- Job: lift one corner of a 38 g toy quadcopter, turning anticlockwise seen from above.
- Datum: the motor's front face on the shaft's axis, z up.
- Shaft: 1 mm, plain, ends at z +5. A bush 2.4 mm across stands up to +0.3.
- Motor holder: rim 10.4 mm across, top at +1.3, open inside to a radius of 3.3 mm.
- Duct round it: bore radius 20.45 mm at −2.2 and 20.57 at +4.4, flaring to its top at +7.8, where a cover overhangs the tips. Spokes reach up to +1.8.
- Hover: 19,000 rpm, 0.65 mN m. Bursts: 27,000 rpm, 1.3 mN m, 0.19 N of thrust.
- A child pushes it on with about 10 N and pulls it off again.
- A clockwise type also exists. This one's arm carries one raised bar, the other's two; nobody should mix them up.
- Indoor use, with blades hitting furniture. 400,000 a year.

Blades that hit furniture should bend and recover, so this is moulded PP. Spin loads allow it: for a blade of even section, 900 x 2827² x (0.0194² − 0.0042²) / 2 is about 1.3 MPa at the hub, and PP yields near 30.

The diameter is 38.8 mm, nearly 1.2 mm clear of the duct. Four blades flatten from about 36° near the hub to 17° at the tip. Seen from above they don't overlap, so the tool opens along the axis without slides.

The hub is hollow with a 0.9 mm wall, 0.6 mm at the dome's thinnest, which saves weight and avoids sink marks at its side. A dimple in the dome, 5.9 mm deep, does the same for its core: it leaves 0.9 mm over the shaft's end and about as much all round. Were it only 2 mm deep, the core under it would be solid, 2.9 mm thick and 4.8 mm high, and likely to sink or hold a void. The dimple widens from 1 mm at its floor to 1.2 mm at its mouth, about 1° a side, so that its long pin draws out. The hub's central spigot reaches down inside the holder's rim to 0.5 mm above the bush, and so takes in 4.2 mm of shaft, lead-in included. Three flats in a 1.06 mm bore each bite 0.025 mm. They must hold 1.3 / 0.5 = 2.6 N at the shaft's surface, yet still let go by hand.

One raised bar on the dome matches the arm.

CAD program (CadQuery, mm):

```python
"""Propeller A. It turns anticlockwise.

The origin is on the axis at the hub's lower edge, 3.1 mm above the motor's front face; z is up.
MOTOR_TOP and HUB_BOTTOM are heights in the whole craft.
"""

import cadquery as cq

SHAFT_D = 1
SHAFT_OUT = 5
MOTOR_TOP = 21.2
MARK_SIZE, MARK_PITCH, MARK_HEIGHT, DOME_MARK_R, MARKS = (1.8, 0.5), 1.1, 0.2, 2.4, {1: 1, -1: 2}
PROP_R, HUB_R, HUB_BOTTOM, HUB_SHOULDER, HUB_HEIGHT = 19.4, 4.2, 24.3, 5.1, 8.7
BLADE = [(2.4, 2.7, 4.6, 0.35), (5, 3.8, 4.7, 0.35), (8.5, 4.3, 4.4, 0.45), (12, 3.85, 3.8, 0.7), (16, 2.8, 3.05, 1), (20, 1.7, 2.4, 1.3)]
TRAILING_Y, BLADE_THICK, BLADE_LAND, CAMBER = -2.15, 0.75, 0.45, 0.06
DIMPLE_D, DIMPLE_DEPTH = 1, 5.9  # it cores the hub's middle, down to a wall's thickness over the shaft's end
HUB_WALL, SPIGOT_R, SPIGOT_OUT = 0.9, 1.4, 2.3
BORE_D, BORE_CRUSH = SHAFT_D + 0.06, 0.025  # three flats in the bore bite on the shaft
BORE_TOP = MOTOR_TOP + SHAFT_OUT - HUB_BOTTOM


def hand_mark(way):
    """The bars that pair a propeller and a motor with their place."""
    return cq.Sketch().rarray(1, MARK_PITCH, 1, MARKS[way]).rect(*MARK_SIZE)


def blade_line(x, nose_y, nose_z, tail_z, lift=0):
    """The cambered line of a blade's section, from the trailing to the leading edge: its middle (0), back (1) or face (-1)."""
    tail, nose = cq.Vector(x, TRAILING_Y, tail_z), cq.Vector(x, nose_y, nose_z)
    chord = nose - tail
    middle = (tail + nose) * 0.5 + cq.Vector(0, 0, CAMBER * chord.Length + lift * BLADE_THICK / 2 * chord.Length / chord.y)
    land = cq.Vector(0, 0, lift * BLADE_LAND / 2)
    return cq.Edge.makeSpline([tail + land, middle, nose + land], parameters=[0, 1, 2])


def between(upper, lower):
    return cq.Wire.assembleEdges(
        [
            upper,
            cq.Edge.makeLine(upper.endPoint(), lower.endPoint()),
            lower,
            cq.Edge.makeLine(lower.startPoint(), upper.startPoint()),
        ]
    )


def hub_room():
    """The hollow under the hub's dome, round the spigot that takes the shaft."""
    inner, outer, high = SPIGOT_R, HUB_R - HUB_WALL, HUB_HEIGHT - HUB_WALL - 0.3
    return (
        cq.Workplane("XZ")
        .polyline([(inner, 0), (outer, 0), (outer - 0.1, HUB_SHOULDER + 0.6), (inner + 0.7, high), (inner + 0.1, high)])
        .close()
        .revolve(360, (0, 0, 0), (0, 1, 0))
    )


def dome_mark(way):
    bars = (
        cq.Workplane("XY", origin=(-DOME_MARK_R, 0, HUB_SHOULDER))
        .placeSketch(hand_mark(way))
        .extrude(HUB_HEIGHT)
    )
    return (
        cq.Workplane("XZ")
        .moveTo(0, HUB_SHOULDER)
        .lineTo(HUB_R + MARK_HEIGHT, HUB_SHOULDER)
        .ellipseArc(HUB_R + MARK_HEIGHT, HUB_HEIGHT - HUB_SHOULDER + MARK_HEIGHT, 0, 90)
        .close()
        .revolve(360, (0, 0, 0), (0, 1, 0))
        .intersect(bars)
    )


way = 1

blade = cq.Workplane(
    obj=cq.Solid.makeLoft([between(blade_line(*row, 1), blade_line(*row, -1)) for row in BLADE])
).intersect(cq.Workplane("XY").cylinder(2 * HUB_HEIGHT, PROP_R))

prop = (
    cq.Workplane("XZ")
    .moveTo(0, -SPIGOT_OUT)
    .lineTo(SPIGOT_R, -SPIGOT_OUT)
    .lineTo(SPIGOT_R, 0)
    .lineTo(HUB_R, 0)
    .lineTo(HUB_R, HUB_SHOULDER)
    .ellipseArc(HUB_R, HUB_HEIGHT - HUB_SHOULDER, 0, 90)
    .close()
    .revolve(360, (0, 0, 0), (0, 1, 0))
)
for turn in range(4):
    prop = prop.union(blade.rotate((0, 0, 0), (0, 0, 1), 90 * turn))
prop = prop.union(dome_mark(way)).cut(hub_room())

flats = (
    cq.Workplane("XY", origin=(0, 0, -SPIGOT_OUT))
    .polygon(3, 2 * (SHAFT_D - 2 * BORE_CRUSH))
    .extrude(BORE_TOP + SPIGOT_OUT)
)
bore = (
    cq.Workplane("XY", origin=(0, 0, -SPIGOT_OUT))
    .circle(BORE_D / 2)
    .extrude(BORE_TOP + SPIGOT_OUT)
    .intersect(flats)
)
lead_in = cq.Solid.makeCone(SHAFT_D / 2 + 0.3, SHAFT_D / 2 - 0.1, 0.4, cq.Vector(0, 0, -SPIGOT_OUT))
dimple = cq.Solid.makeCone(DIMPLE_D / 2, DIMPLE_D / 2 + 0.1, DIMPLE_DEPTH + 0.1, cq.Vector(0, 0, HUB_HEIGHT - DIMPLE_DEPTH))

result = prop.cut(bore).cut(cq.Workplane(obj=lead_in)).cut(cq.Workplane(obj=dimple))
```
